A toy robot's right foot is a hollow shoe, split lengthwise. Design the outer half. Widths are from the split, lengths from the ankle axis, heights from the floor; the axis is 61 mm up.

- Ankle pin: 4 mm, from the inner side, gripped here, ending 32.7 mm out. A 13.8 mm cap hides it.
- Second pin: 4 mm, 10 mm ahead at ankle height, ending 30 mm out, its end here loaded with 180 N when the toe is pushed with 50 N.
- Shin: at ankle height it reaches 27 mm out, 39 mm ahead and 30 mm behind; its bosses reach 28.1 mm out. It swings 12 degrees each way, and the gap round it must stay under 5 mm.
- Sole: a loose 1.8 mm plate, underside 4 mm up, held by its edge.
- Toe window: from 39 mm ahead round the toe, 35 to 45 mm up.
- Two 2.6 mm screws from the inner half: 70 mm ahead at 21 mm up, and 29.8 mm behind at 22.5 mm up.
- 60,000 a year; avoid side slides.

All the joints lie across the foot, so the half can be moulded along the ankle axis without slides. It is injection moulded ABS with 2 mm walls.

A 3 mm cheek rises past the ankle, its inner face 28.3 mm out, 0.2 mm clear of the shin's boss. Its 3.96 mm hole grips the ankle pin, and a small outer boss lengthens the grip. A raised ring round this takes the cap.

The second pin lies in a blind hole. A 7 mm boss brings its mouth in to 27.4 mm, which leaves about 2 mm of full bearing: 180 / (4 × 2) = 22.5 MPa, about half of ABS's yield strength: enough for a short push, but not for a standing load.

A groove 1 mm deep in the wall holds the sole's edge. It tapers from 2.6 mm high at the split to about 1.9 mm at the side, so it releases and still takes the plate. The heel rises to 55 mm behind the shin to close the finger gap. Two bosses take the screws.

The model, in CadQuery:

```python
"""Right foot outer."""

import math
import cadquery as cq

ANKLE_Z = 61
WALL = 2
DRAFT = 0.7
PIN_DRAFT = 0.55
PLAY, BORE_PLAY, TIGHT = 0.15, 0.1, 0.04  # round a trapped or running moulding; across a bore on a steel pin; interference of a press fit
SEAM = 37  # a round face starts at this angle, clear of the partings
DEEP = 45  # further than any wall stands from its parting
BOSS = 5.5
PILOT = 2.1
SPIGOT = 1
PLATE = 1.8  # thickness of the sole
LINK = 10  # from the ankle axis to the second pin in front
PIN = 4
CAP_D, CAP_RING, CAP_SUNK = 14, 18.5, 2.7
CHEEK_X = 28.3
CHEEK_THICK = 3
CHEEK_R = 19
FOOT_SCREWS = ((0, -70, 21), (0, 29.8, 22.5))
TOE_WINDOW = ((-90, 35), (-39, 35), (-50, 45), (-90, 45))  # y and z
WELT_Z, INSTEP_RIBS = 8.5, (55, 57.5)
SOLE_Z, SOLE_INSET = 4, 1.15
ROD_PIN_L, ROD_PIN_BOSS = 60, 27.4  # the bosses for its ends stand so far from the middle of the foot
SOLE_SHAPE = (2.8, 4.5)  # round toe, square heel
# rows of a form: z, front, back, height over the parting, powers of the curve
SHOE = ((2, -84, 34, 33.5, SOLE_SHAPE), (7, -85, 35, 34.5, SOLE_SHAPE), (18, -85, 35, 34.5, SOLE_SHAPE),
        (27, -84, 34, 33, SOLE_SHAPE), (30, -81, 32, 31.5, SOLE_SHAPE))
TOE = ((25, -83, -6, 31, 2.8), (35, -81, -12, 30, 2.8), (44, -77, -20, 27, 2.8), (49, -71, -26, 22.5, 2.7),
       (53, -57, -33, 12, 2.5))
HEEL = tuple((z, -20, y, 30.2, 2.8) for z, y in ((25, 33.8), (33, 34.8), (55, 34.8)))  # it rises round the shin's rim and keeps fingers out
SHIN_WAY = tuple((z, front, back, 28, (2.8, 2.9)) for z, front, back in (  # the shin swings in it, less than 5 mm from its rim
    (26.8, -43, 29), (42, -44, 32.3), (54, -43.4, 32.3), (60.5, -42.2, 32.3)))


def running(steps):
    """Sums of the steps so far, from 0."""
    sums = [0]
    for step in steps:
        sums.append(sums[-1] + step)
    return sums


def contour(form, count=160):
    """Fine rows on curves that pass through the given ones and never overshoot them."""
    rows = [(u, v0, v1, high, *(n if isinstance(n, tuple) else (n, n))) for u, v0, v1, high, n in form]
    steps = [math.hypot(b[0] - a[0], max(abs(q - p) for p, q in zip(a[1:4], b[1:4]))) for a, b in zip(rows, rows[1:])]
    rates = [[(q - p) / h for p, q in zip(a, b)] for a, b, h in zip(rows, rows[1:], steps)]
    slopes = [rates[0], *([2 * p * q / (p + q) if p * q > 0 else 0 for p, q in zip(a, b)] for a, b in zip(rates, rates[1:])), rates[-1]]
    starts, fine = running(steps), []
    for s in (starts[-1] * i / count for i in range(count + 1)):
        k = min(sum(start <= s for start in starts), len(steps)) - 1
        t, h = (s - starts[k]) / steps[k], steps[k]
        fine.append([(1 + 2 * t) * (1 - t) ** 2 * a + t * (1 - t) ** 2 * h * p + t * t * (3 - 2 * t) * b + t * t * (t - 1) * h * q
                     for a, b, p, q in zip(rows[k], rows[k + 1], slopes[k], slopes[k + 1])])
    return fine


def between(rows, keys, key):
    k = min(max(sum(other <= key for other in keys), 1), len(keys) - 1)
    t = min(max((key - keys[k - 1]) / (keys[k] - keys[k - 1]), 0), 1)
    return [a + (b - a) * t for a, b in zip(rows[k - 1], rows[k])]


def row_at(fine, u, inset=0):
    """The row at u of the surface that lies inset below the skin with these fine rows."""
    places = [r[0] for r in fine]
    ball = [(between(fine, places, u + inset * math.sin(a)), inset * math.cos(a)) for a in (math.radians(k) for k in range(-90, 91, 5))]
    return [u, max(r[1] + d for r, d in ball), min(r[2] - d for r, d in ball), min(r[3] - d for r, d in ball), *between(fine, places, u)[4:]]


def height(form, y, z, inset=0):
    """How far the skin stands from the parting, over the point at y and z."""
    _, v0, v1, high, *n = row_at(contour(form), z, inset)
    out = (2 * y - v0 - v1) / (v1 - v0)
    return high * max(1 - abs(out) ** n[out > 0], 0) ** (1 / n[out > 0])


def arch(row, tilt, sink, lean):
    """The curve of half a section, standing on the parting. Its flanks lean in and its plane tilts, for draft."""
    u, v0, v1, high, *n = row
    mid, wide = (v0 + v1) / 2, (v1 - v0) / 2
    lean, points = min(lean * high, 0.3 * wide), []

    def spot(v, h):
        return cq.Vector(h, v, u + tilt * h)

    for way, power in zip((-1, 1), n):
        turns = [(math.cos(t) ** (2 / power), math.sin(t) ** (2 / power)) for t in (math.pi / 2 * k / 60 for k in range(60))] + [(0, 1)]
        fine = [(mid + way * (wide - lean * s) * c, high * s) for c, s in turns]
        run = running(math.dist(a, b) for a, b in zip(fine, fine[1:]))
        points.append([spot(*between(fine, run, run[-1] * k / 7)) for k in range(8)])
    points = [spot(v0 - lean * sink / high, -sink), *points[0][1:], *points[1][-2:0:-1], spot(v1 + lean * sink / high, -sink)]
    ways = [(spot(lean, high) - spot(0, 0)).normalized() * (points[1] - points[0]).Length,
            (spot(lean, 0) - spot(0, high)).normalized() * (points[-1] - points[-2]).Length]
    return cq.Edge.makeSpline(points, tangents=ways, parameters=list(range(len(points))), scale=False)


def half(form, inset=0, sink=0, past=None):
    """The solid half of a form, inset below the skin. It sinks through the parting and, if past is given, runs so far past its open foot."""
    first = form[0][0] + (inset if past is None else -past)
    last = form[-1][0] - inset
    skin = contour(form)
    fine = [row_at(skin, first + (last - first) * (1 - math.cos(math.pi * k / 80)) / 2, inset) for k in range(81)]
    fine = [r for r in fine if r[2] - r[1] > 3 and r[3] > 1.5]
    run = running(math.hypot(b[0] - a[0], max(abs(q - p) for p, q in zip(a[1:4], b[1:4]))) for a, b in zip(fine, fine[1:]))
    count, slope = min(3 * len(form) - 4, 18), math.tan(math.radians(1.2))
    sections = []
    for k in range(count):
        curve = arch(between(fine, run, run[-1] * k / (count - 1)), slope * (1 - 2 * k / (count - 1)), sink, 2 * slope)
        sections.append(cq.Wire.assembleEdges([curve, cq.Edge.makeLine(curve.endPoint(), curve.startPoint())]))
    return cq.Solid.makeLoft(sections)


def turned(at, points):
    """A solid of revolution about the x direction through at, from (radius, x) points."""
    s, c = math.sin(math.radians(SEAM)), math.cos(math.radians(SEAM))
    plane = cq.Plane(origin=at, xDir=(0, -s, c), normal=(0, c, s))
    return cq.Workplane(plane).polyline(points).close().revolve(360, (0, 0, 0), (0, 1, 0))


def cone(at, d, length, draft=0):
    """A round of diameter d at its foot, which swells by the draft."""
    top = d / 2 + length * math.tan(math.radians(draft))
    return turned(at, [(0, 0), (d / 2, 0), (top, length), (0, length)])


def wedge(xs, ys, zs, draft=DRAFT):
    """A block that has its sizes at its foot, and swells by the draft along x."""
    high, wide, long = xs[1] - xs[0], ys[1] - ys[0], zs[1] - zs[0]
    swell = high * math.tan(math.radians(draft))
    return (
        cq.Workplane("YZ", origin=(xs[0], sum(ys) / 2, sum(zs) / 2))
        .rect(wide, long)
        .workplane(offset=high)
        .rect(wide + 2 * swell, long + 2 * swell)
        .loft(ruled=True)
    )


def drafted(outline, length, draft):
    """A wire across x, pushed along x; it narrows by the draft."""
    end = outline.offset2D(-length * math.tan(math.radians(draft)), "intersection")[0]
    return cq.Solid.makeLoft([outline, end.translate(cq.Vector(length, 0, 0))], True)


def cheek_outline(x, foot):
    def crown(angle):
        a = math.radians(angle)
        return CHEEK_R * math.cos(a), ANKLE_Z + CHEEK_R * math.sin(a)

    return (
        cq.Workplane("YZ", origin=(x, 0, 0))
        .moveTo(*crown(-8))
        .threePointArc(crown(69.5), crown(147))
        .lineTo(-31, 43)
        .lineTo(-33.5, 27)
        .lineTo(-33.5, foot - 0.1)
        .lineTo(14, foot - 0.1)
        .lineTo(14, 27)
        .close()
    )


def within_cheek(x):
    """All up to x in a foot; above the ankle it leans in with the shin."""
    return (
        cq.Workplane("XZ")
        .polyline([(-1, 23), (x, 23), (x, ANKLE_Z + 9.5), (x - 3.3, ANKLE_Z + 20), (-1, ANKLE_Z + 20)])
        .close()
        .extrude(DEEP, both=True)
    )


def toe_opening():
    outline = cq.Wire.makePolygon([cq.Vector(-1, y, z) for y, z in TOE_WINDOW], close=True)
    return drafted(outline.fillet2D(1.5, outline.Vertices()), DEEP + 1, DRAFT)


def sole_groove():
    """The groove that holds the sole."""
    row = row_at(contour(SHOE), SOLE_Z + 0.5, SOLE_INSET - PLAY)
    edge = arch([SOLE_Z - 1, *row[1:]], 0, 0, math.tan(math.radians(2.4)))
    outline = cq.Wire.assembleEdges([edge, edge.mirror("YZ")])
    plate = cq.Solid.extrudeLinear(outline, [], cq.Vector(0, 0, PLATE + 2))
    return wedge((-1, 35), (-90, 40), (SOLE_Z - 0.4, SOLE_Z + PLATE + 0.4), -PIN_DRAFT).intersect(plate)


def shaft_hole(at, d, start, end, lead=0.3):
    return turned(at, [(0, start), (d / 2 + lead, start), (d / 2, start + lead), (d / 2, end), (0, end)])


def make_left_foot_outer():
    face = CHEEK_X + CHEEK_THICK
    ankle, rod = (0, 0, ANKLE_Z), (0, -LINK, ANKLE_Z)
    foot = cq.Workplane(obj=half(SHOE).fuse(half(TOE), half(HEEL)).clean())
    foot = foot.union(within_cheek(face).intersect(drafted(cheek_outline(24, 24).val(), face + 1 - 24, 3)))

    # ankle ring, instep tab
    ring = turned(ankle, [(CAP_D / 2, face - 1), (CAP_RING / 2, face - 1), (CAP_RING / 2, face + CAP_SUNK - 0.6),
                          (CAP_RING / 2 - 0.6, face + CAP_SUNK), (CAP_D / 2, face + CAP_SUNK)])
    tab = (
        cq.Workplane("XZ", origin=(0, -40, 0))
        .polyline([(0, 48), (13, 48), (9, 60), (0, 60.3)])
        .close()
        .extrude(8)
        .intersect(wedge((-1, 14), (-46, -41), (47, 61), -1))
    )
    foot = foot.union(ring).union(tab)
    for z in INSTEP_RIBS:
        foot = foot.union(wedge((0, 7.5), (-46.6, -45), (z - 0.6, z + 0.6), -1))

    welt = wedge((-0.3, DEEP), (-90, 40), (WELT_Z - 0.3, WELT_Z + 0.3), PIN_DRAFT)
    foot = foot.cut(welt.cut(half(SHOE, 0.4, 0.5, 0)))
    foot = foot.union(cone((face - 1, 0, ANKLE_Z), 8, 2.6))

    # The room inside the half shell, less the bosses that stand in it
    shoe_room, toe_room, heel_room = (half(form, WALL, 1, 1) for form in (SHOE, TOE, HEEL))
    room = cq.Workplane(obj=shoe_room.fuse(toe_room, heel_room).clean())
    for _, y, z in FOOT_SCREWS:
        room = room.cut(cone((-2, y, z), BOSS, DEEP, DRAFT))
    foot = foot.cut(room)

    # The shin's way, the toe window's opening, and the groove that holds the sole
    foot = (
        foot.cut(half(SHIN_WAY, 0, 1))
        .cut(within_cheek(CHEEK_X).intersect(cheek_outline(-2, 27).extrude(DEEP + 2)))
        .cut(toe_opening())
        .cut(sole_groove())
    )

    foot = (
        foot.union(cone((ROD_PIN_BOSS, -LINK, ANKLE_Z), 7, CHEEK_X - ROD_PIN_BOSS + 0.5, 3))
        .cut(cone((27, 0, ANKLE_Z), PIN - TIGHT, 8))
        .cut(shaft_hole(rod, PIN + BORE_PLAY / 2, ROD_PIN_BOSS, ROD_PIN_L / 2 + 0.1))
    )

    # Each boss enters its well, which lines the halves up; pilots are cored down to the wall
    r, slope = PILOT / 2 + 0.03, math.tan(math.radians(PIN_DRAFT))
    for at in FOOT_SCREWS:
        deep = min(height(SHOE, at[1], at[2], WALL + 0.6), 22)
        foot = foot.union(turned(at, [(0, 1), (2.6, 1), (2.6, 0.3 - SPIGOT), (2.3, -SPIGOT), (0, -SPIGOT)]))
        foot = foot.cut(turned(at, [(0, -2), (1.4, -2), (1.4, -SPIGOT), (r, 0.4 - SPIGOT), (r - slope * (deep + 0.6), deep), (0, deep)]))
    return foot


part = make_left_foot_outer()

result = part.mirror("YZ")
```
